- The key that ends a call on a cordless handset.
- Datum: centre of the rubber dome under the key; x outward, y up, heights from the back of the silver panel that the key comes through.
- Panel opening: corners at (−4.1, −7.8), (4.0, −6.5), (4.2, 7.2) and (−4.1, 7.3), with radii of 2.8, 5.2, 2.4 and 2.4 mm.
- Panel face: 1.8 mm up at the datum, crowned to a 300 mm radius whose crest is 15 mm inward.
- Dome: 5.6 mm across, top 0.9 mm below the panel's back when free. It closes its contact after sinking 0.6 mm, at about 2 N.
- Behind the panel, 0.8 mm is free all round the opening.
- The key goes in from behind, must not fall out or rattle, and is silver.
- 500,000 a year.

To stay quiet, the key is held between panel and dome. Its flange is 1 mm thick and reaches 0.5 mm past the opening. With the flange against the panel, the underside is 1.0 mm below the panel's back, so the dome is squeezed by 0.1 mm and pushes the key up. That leaves 0.5 mm of travel to the contact.

The cap is moulded in ABS and painted silver. It has 0.2 mm around it at its base, room for the paint, and 1° of draft. The top follows the panel's crown, 0.8 mm proud so that a thumb finds it, with edges rounded to 0.4 mm. It is hollow, with 1.1 mm side walls and a top of about 1.6 mm, to avoid sink marks under the paint. A 1 mm rib crosses the hollow over the dome and joins both side walls, so the push reaches the dome's centre.

The model, in FreeCAD:

```python
"""End key, in the handset's axes: the datum, at the dome's centre and the panel's back, is at (15, 68.5, 4.8)."""

from math import radians, tan

import FreeCAD as App
import Part
from FreeCAD import Vector

LENGTH = 155
FACE = 7
CROWN_R = 300
INSIDE = 4.8
KEY_GAP = 0.2
KEY_PROUD = 0.8
CALL_CORNERS, CALL_RADII = [(10.9, 60.7), (19, 62), (19.2, 75.7), (10.9, 75.8)], [2.8, 5.2, 2.4, 2.4]
CAP_Z = 3.8
CAP_WALL = 1.1
FLANGE = 0.7
CALL_X = 15
CALL_Y = 68.5


def key_shape(corners, radii, grow, z):
    """A key's outline at height z, from the corners of its opening."""
    up = Vector(0, 0, 1)
    points = [Vector(x, y, z) for x, y in corners]
    arcs = []
    for i, (point, radius) in enumerate(zip(points, radii)):
        before = (point - points[i - 1]).normalize()
        after = (points[(i + 1) % len(points)] - point).normalize()
        inward = (after - before).normalize()
        out_before, out_after = before.cross(up), after.cross(up)
        centre = point - inward * (radius / inward.dot(out_before))
        r = radius + grow - KEY_GAP
        arcs.append((centre + out_before * r, centre - inward * r, centre + out_after * r))
    edges = []
    for i, arc in enumerate(arcs):
        following = arcs[(i + 1) % len(arcs)]
        edges.append(Part.Arc(*arc).toShape())
        edges.append(Part.LineSegment(arc[2], following[0]).toShape())
    return Part.Wire(edges)


def call_shape(grow, z):
    return key_shape(CALL_CORNERS, CALL_RADII, grow, z)


def crown(lift=0):
    """All that lies behind the handset's curved face."""
    return Part.makeCylinder(
        CROWN_R + lift, LENGTH + 10, Vector(0, -5, FACE - CROWN_R), Vector(0, 1, 0)
    )


def key_cap(shape, z, draft=1):
    """A hollow cap whose top follows the face; shape(grow, z) is its outline."""

    def walls(grow, top):
        outlines = [shape(grow - (h - z) * tan(radians(draft)), h) for h in (z, top)]
        return Part.makeLoft(outlines, True, True)

    cap = walls(0, FACE + 1).common(crown(KEY_PROUD))
    top_face = max(cap.Faces, key=lambda f: f.CenterOfMass.z)
    cap = cap.makeFillet(0.4, top_face.Edges)
    return cap.cut(walls(-CAP_WALL, FACE - 1.2))


flange_height = Vector(0, 0, INSIDE - CAP_Z)
flange = Part.Face(call_shape(FLANGE, CAP_Z)).extrude(flange_height)
flange = flange.cut(Part.Face(call_shape(-CAP_WALL / 2, CAP_Z)).extrude(flange_height))

# rib that presses the dome
rib = Part.makeBox(6.6, 1, FACE - 1 - CAP_Z, Vector(CALL_X - 6.6 / 2, CALL_Y - 1 / 2, CAP_Z))

result = key_cap(call_shape, CAP_Z).fuse(flange).fuse(rib).removeSplitter()
Part.show(result)
```
